Needed: 40,000 brackets a year that stiffen the corner between a toy robot's upright leg plate and the level runner in front of it. One pin already joins the runner to the leg, but its grip fades as the plastic creeps.

Datum: on the leg plate's front face, midway between its two lowest holes.
- Leg plate: 3 mm thick, 3.8 mm holes 6 mm to each side; its lower edge is 6 mm below the datum.
- Runner: 3 mm thick and 24 mm wide, underside 3 mm above the datum. Free 3.8 mm holes lie 18 mm ahead, 6 mm to each side, and 12 mm ahead on the centre line.
- The pin's head, 6 mm wide and 2.2 mm high, hangs under the runner 6 mm ahead and 6 mm to one side: left on one leg, right on the other.
- The pin grips in the end of a beam, 12 mm square and 60 mm tall, that stands on the runner's heel on the pin's side, against the leg plate. The beam has five pegs in that plate, 12 to 60 mm above the datum and like the bracket's, and goes onto it from the front together with the runner.
- The floor is 8.9 mm below the datum at the leg and 6.7 mm below it 24 mm ahead.
- Load: 110 N mm that lifts the runner's tip, after creep.
- Pupils fit and remove it by hand.

An L-shaped ABS moulding pegs into both plates: two pegs back into the leg, three up into the runner. They are 3.84 mm in 3.8 mm holes and draw at about 40 N each. As they point two ways, the bracket is pressed onto the runner first; then runner, beam and bracket are pushed back onto the leg plate together. They come off in the reverse order. Pulled straight, the seven pegs would take 280 N, too much for a pupil. Drawn forward by its top, the beam tips about the bracket's lower edge: 40 N × 222 mm of levers in all / 72 mm gives about 120 N to start it. Whether pupils manage that is still to be tried.

When the tip is lifted, the runner bears up against the beam's front edge, 12 mm ahead of the leg plate, and its heel pushes the bracket down. The lying pegs hold that in shear: 110 N mm / 12 mm gives about 9 N, or 0.8 MPa if one peg takes it all. ABS bears that for long. The beam is pushed up as hard, so runner, beam and bracket tend to tip off the leg plate together, about the beam's top, 66 mm above the lying pegs. 110 N mm / 66 mm pulls on those two with just under 2 N, even without help from the beam's pegs. They grip with 80 N new and about 40 if creep halves it, so the 110 asked is covered.

The top is a 24 mm square, 3 mm thick. A 2 mm wall reaches 6 mm down the leg plate, and three 1.2 mm ribs taper from it to 0.4 mm at the front, where full depth would leave only 0.7 mm over the floor. Two 6.8 mm windows clear the pin's head on either side, so one piece fits both legs.

The mould parts through the middle of the lying pegs. Both peg directions then come out without a slide.

CAD program (CadQuery, mm):

```python
"""Angle adapter. Two pegs at z = 0 point back into the leg plate, three up into the runner, whose heel it holds against the leg's beam."""

import cadquery as cq

PITCH = 12
HALF = PITCH / 2
PLATE = 3
HOLE = 3.8
GRIP = 0.04  # interference
PEG = HOLE + GRIP
PEG_NOSE = 0.6  # length of its tapered tip
PEG_LENGTH = PLATE - 0.2
LEAD_IN = 0.3
DRAFT = 0.6
RELIEF = 0.4
RIVET_HEAD = (6, 2.2)
ADAPTER = 2 * PITCH
ADAPTER_WALL = 2
ADAPTER_RIB = 1.2
ADAPTER_PEGS = [(HALF, -1.5 * PITCH), (-HALF, -1.5 * PITCH), (0, -PITCH)]
ADAPTER_WINDOW = RIVET_HEAD[0] + 0.8


def steps(count):
    """Places of count holes in a row, about its middle."""
    return [(k - (count - 1) / 2) * PITCH for k in range(count)]


def peg(sunk=0):
    """The kit's peg along Z, longer by what is sunk into a drafted wall."""
    length = PEG_LENGTH + sunk
    return (
        cq.Workplane("XZ")
        .polyline([(0, 0), (PEG / 2, 0), (PEG / 2, length - PEG_NOSE), (PEG / 2 - LEAD_IN, length), (0, length)])
        .close()
        .revolve(360, (0, 0), (0, 1))
    )


wall = (
    cq.Workplane("XY")
    .center(0, -ADAPTER_WALL / 2)
    .rect(ADAPTER, ADAPTER_WALL)
    .extrude(-HALF, taper=DRAFT)
)
ribs = (
    cq.Workplane("XY")
    .center(0, -ADAPTER / 2)
    .rarray((ADAPTER - ADAPTER_RIB) / 2, 1, 3, 1)
    .rect(ADAPTER_RIB, ADAPTER)
    .extrude(-HALF, taper=DRAFT)
)
slope = (
    cq.Workplane("YZ")
    .polyline([(-ADAPTER, -RELIEF), (-ADAPTER, -HALF), (-2 * ADAPTER_WALL, -HALF)])
    .close()
    .extrude(ADAPTER, both=True)
)
windows = (
    cq.Workplane("XY")
    .pushPoints([(x, -HALF) for x in steps(2)])
    .circle(ADAPTER_WINDOW / 2)
    .extrude(PLATE, taper=-DRAFT)
)
plate = (
    cq.Workplane("XY")
    .center(0, -ADAPTER / 2)
    .rect(ADAPTER, ADAPTER)
    .extrude(PLATE, taper=DRAFT)
    .cut(windows)
)

result = wall.union(ribs).cut(slope).union(plate)
for x, y in ADAPTER_PEGS:
    result = result.union(peg().translate((x, y, PLATE)))
for x in steps(2):
    result = result.union(peg(LEAD_IN).rotate((0, 0, 0), (1, 0, 0), -90).translate((x, -LEAD_IN, 0)))
```
